Two switch blades, 4 mm apart when closed, are squeezed together by two C-shaped wire springs. The springs sit on their tips and would swing down, and the open blades would snap shut on each other. This part, between the blades, prevents both. Measure from the hinge axis, up along the blades.

- An insulating bar 14 mm in diameter crosses at 46 mm.
- The left blade has a slot 6.5 mm wide and 5.5 mm high at 25 mm.
- The 3 mm spring wires cross the mid-plane 28 mm in front of the axis, at 77 and 93 mm.
- With the blades open, they must stay more than 3 mm apart at the springs. Closed, they must rest on the fixed contact and not on this part.
- The fixed contact fills the space above 68.5 mm, from 11 mm in front of the axis to the back.
- 30,000 a year, greased, indoors.

A plate between the blades can do both jobs, so it is stamped from 2 mm DC01 and zinc plated.

It hangs on the bar by a 14.3 mm hole. One hole would let it turn, so a tab 6.3 mm wide is bent into the left blade's slot.

An arm rises in front of the fixed contact, 1 mm clear of it, and two 4 mm holes in the arm hold the spring wires. The rest of the plate stops at 66.5 mm, 2 mm below the contact.

The spacing comes from an embossed rib at 61 mm. Plate and rib together are 3.8 mm thick: 0.2 mm less than the closed gap, so the blades rest on the copper, yet enough to keep them over 3 mm apart at the springs when open. The rib lies across the blades, square under the springs' line, so that they don't twist on it.

The model, in OpenSCAD:

```openscad
// Keeper.

$fn = 96;
eps = 0.01;

PLAY = 0.2;  // of the tab in its slot, and of the rib between the closed blades
TONGUE_T = 4;
BAR_AT = 46;
SLOT_AT = 25;
SLOT = [6.5, 5.5];
SPRINGS_AT = [77, 93];
SPRING_R = 14;
KEEPER_T = 2;
KEEPER_BEND = 1;
SPRING_HOLE = 4;
TAB_W = SLOT[0] - PLAY;
TAB_H = 3.5;
TAB_ROOT = SLOT_AT + KEEPER_T / 2 + KEEPER_BEND;
KEEPER = [
    [TAB_W / 2, TAB_ROOT, 0], [TAB_W / 2, 31, 1], [12, 36, 4], [12, 66.5, 2],
    [-12, 66.5, 1], [-12, 98, 1], [-34, 98, 2], [-34, 74, 5],
    [-19, 52, 5], [-19, 28, 3], [-TAB_W / 2, 31, 1], [-TAB_W / 2, TAB_ROOT, 0]
];
BOSS_AT = [0, 61];  // a rib square under the springs' line, so the blades don't twist on it
BOSS = [14, 3];
BOSS_R = 1;
BOSS_H = TONGUE_T - KEEPER_T - PLAY;  // the open blades stand about 3.4 apart at the springs
BAR_HOLE = 14.3;

function xy(p) = [p[0], p[1]];
function unit(v) = v / norm(v);

// The points of the arc that rounds corner p between its neighbours a and b.
function arc(a, p, b) =
    let (
        r = p[2],
        u = unit(xy(a) - xy(p)),
        v = unit(xy(b) - xy(p)),
        half = acos(u * v) / 2,
        centre = xy(p) + unit(u + v) * r / sin(half),
        start = xy(p) + u * r / tan(half) - centre,
        from = atan2(start[1], start[0]),
        turn = sign(cross(v, u)) * (180 - 2 * half),
        steps = ceil($fn * abs(turn) / 360)
    )
    [for (i = [0:steps]) centre + r * [cos(from + turn * i / steps), sin(from + turn * i / steps)]];

// A face from [u, v, radius] corners.
module profile(corners) {
    n = len(corners);
    polygon([
        for (i = [0:n - 1])
            let (p = corners[i])
            each (p[2] > 0 ? arc(corners[(i + n - 1) % n], p, corners[(i + 1) % n]) : [xy(p)])
    ]);
}

// The tab, bent into the left blade's slot.
module tab() {
    outer = KEEPER_BEND + KEEPER_T;
    leg = TAB_H - KEEPER_BEND;
    translate([0, TAB_ROOT, -KEEPER_BEND])
        rotate([90, 0, 90])
            linear_extrude(TAB_W, center = true) {
                intersection() {
                    difference() {
                        circle(outer);
                        circle(KEEPER_BEND);
                    }
                    translate([-outer, 0]) square(outer);
                }
                translate([-outer, -leg]) square([KEEPER_T, leg]);
                translate([0, KEEPER_BEND]) square([eps, KEEPER_T]);
            }
}

// The rib with 45 degree flanks, carried on by eps below its foot.
module boss() {
    translate([BOSS_AT[0], BOSS_AT[1], -eps])
        hull()
            for (x = [-1, 1], y = [-1, 1])
                translate([x * (BOSS[0] / 2 - BOSS_R), y * (BOSS[1] / 2 - BOSS_R), 0])
                    cylinder(h = BOSS_H + eps, r1 = BOSS_R + BOSS_H + eps, r2 = BOSS_R);
}

difference() {
    union() {
        tab();
        linear_extrude(KEEPER_T) profile(KEEPER);
        translate([0, 0, KEEPER_T]) boss();
    }
    boss();
    translate([0, BAR_AT, -eps])
        cylinder(h = KEEPER_T + 2 * eps, d = BAR_HOLE);
    for (row = SPRINGS_AT)
        translate([-2 * SPRING_R, row, -eps])
            cylinder(h = KEEPER_T + 2 * eps, d = SPRING_HOLE);
}
```
